A delivery robot has two of these rocking arms, 3,000 a year; each joins a drive wheel, a front castor and a damper to a pivot on the frame, and swings 5 degrees each way. From the wheel's axis at the arm's middle, front −y, z up: the motor's 17 mm axle has a flat 7 mm below its axis and comes with a clamping cap that has M5 holes at (±8,±15) in x and y; the pivot lies at y −70, z 29.5, between cheeks 32.4 mm apart, with two bushes 10 mm in outside diameter and 10 mm long; a damper clevis sits at z 43.5 with M5 holes at y −131 and −109; and a castor block hangs at z 18.5 with M5 holes at (±7,−154). The castor pushes up with as much as 390 N, up to 101 mm ahead of the pivot and 25 mm inboard of the arm's middle, and the motor twists with 15 N m.

Wheel axis and pivot bore must be parallel, or the robot pulls to one side. I mill the whole profile from 6061-T6 plate in one setting, with the bore reamed there too. For 3,000 a year a casting die would not pay, and a casting would need the same machining.

The arm is 30 mm wide, which leaves 1.2 mm a side for the bushes' flanges. Ahead of the axle it is a bar 25 mm high. Even with the whole 39 N m (390 N x 101 mm) at the section through the pivot bore, the bending stress is only 15 MPa.

The axle lies in a slot open downward, so a motor drops out once its cap is off. The wheel's load presses the axle up into the slot's round end. The arm's face ends 0.5 mm above the axle's flat, so the cap clamps the axle and not the arm.

All M5 threads are 11.5 mm deep, more than two diameters, because aluminium strips sooner than steel.

The model, in CadQuery:

```python
"""Arm. About the wheel's axis, which lies along x."""

import math
import cadquery as cq

SIDES = (1, -1)


def grid(dx, dy, x=0, y=0):
    """The corners of a dx by dy rectangle about x, y."""
    return [(x + i * dx / 2, y + j * dy / 2) for i in SIDES for j in SIDES]


PLATE_Z = 86
DECK_Z = 260
WHEEL_D = 165
AXLE_Z = WHEEL_D / 2
AXLE_D = 17
AXLE_FLAT = 7
ARM_X = 127
ARM_W = 30
PIVOT_Y = -70
PIVOT_Z = 112
CLEVIS_H = 22
CLEVIS_PITCH = 22
BUSH_D = 10
DAMPER_Y = 0
DAMPER_RUN = 120
DAMPER_RISE = 90
DAMPER_TOP = DECK_Z - CLEVIS_H
DAMPER_FOOT_Y = DAMPER_Y - DAMPER_RUN
ARM_TOP = DAMPER_TOP - DAMPER_RISE - CLEVIS_H
CAP_SCREWS = grid(16, 30)
CAP_GAP = 0.5
ARM_TAP = 11.5
ARM_DRILL = 14
CASTOR_X = 102
CASTOR_FRONT = -154
BLOCK_W = 30
BLOCK_T = 15
BLOCK_SCREWS, TAIL_Z = [(ARM_X - CASTOR_X + end * 7, 0) for end in SIDES], PLATE_Z + BLOCK_T - AXLE_Z
ARM_HEEL, ARM_TIP = 22, CASTOR_FRONT - BLOCK_W / 2
ARM_EDGE = [(-ARM_HEEL, CAP_GAP - AXLE_FLAT, 2), (ARM_HEEL, CAP_GAP - AXLE_FLAT, 2), (ARM_HEEL, ARM_TOP - AXLE_Z, 25), (ARM_TIP, ARM_TOP - AXLE_Z, 10), (ARM_TIP, TAIL_Z, 2),
            (-ARM_HEEL, TAIL_Z, 10)]


def tan(degrees):
    return math.tan(math.radians(degrees))


def tapped(plane, places, d, pitch, thread, drilled):
    """Blind tapped holes down from the plane: the thread at its major diameter, and the drill's hole beyond it."""
    core = (d - pitch) / 2
    hole = (
        cq.Workplane("XZ")
        .polyline([(0, 0), (d / 2, 0), (d / 2, -thread), (core, -thread), (core, -drilled), (0, -drilled - core * tan(31))])
        .close()
        .revolve(360, (0, 0), (0, 1))
        .val()
    )
    return cq.Workplane(plane).pushPoints(places).eachpoint(lambda loc: hole.moved(loc), True)


part = cq.Workplane("YZ").polyline([(y, z) for y, z, _ in ARM_EDGE]).close().extrude(ARM_W / 2, both=True)
for y, z, radius in ARM_EDGE:
    part = part.edges(cq.selectors.NearestToPointSelector((0, y, z))).fillet(radius)

part = part.cut(cq.Workplane("YZ").center(0, -10).slot2D(20 + AXLE_D, AXLE_D, 90).extrude(ARM_W, both=True))

# H7, the bushes are pressed in
part = part.cut(cq.Workplane("YZ").center(PIVOT_Y, PIVOT_Z - AXLE_Z).circle(BUSH_D / 2).extrude(ARM_W, both=True))
part = part.edges("%CIRCLE").filter(lambda e: e.IsClosed()).chamfer(0.5)

top = cq.Plane(origin=(0, 0, ARM_TOP - AXLE_Z), xDir=(1, 0, 0), normal=(0, 0, 1))
cap = cq.Plane(origin=(0, 0, CAP_GAP - AXLE_FLAT), xDir=(1, 0, 0), normal=(0, 0, -1))
tail = cq.Plane(origin=(CASTOR_X - ARM_X, CASTOR_FRONT, TAIL_Z), xDir=(1, 0, 0), normal=(0, 0, -1))
clevis_screws = [(0, DAMPER_FOOT_Y + end * CLEVIS_PITCH / 2) for end in SIDES]

result = (
    part
    .cut(tapped(top, clevis_screws, 5, 0.8, ARM_TAP, ARM_DRILL))
    .cut(tapped(cap, CAP_SCREWS, 5, 0.8, ARM_TAP, ARM_DRILL))
    .cut(tapped(tail, BLOCK_SCREWS, 5, 0.8, ARM_TAP, ARM_DRILL))
)
```
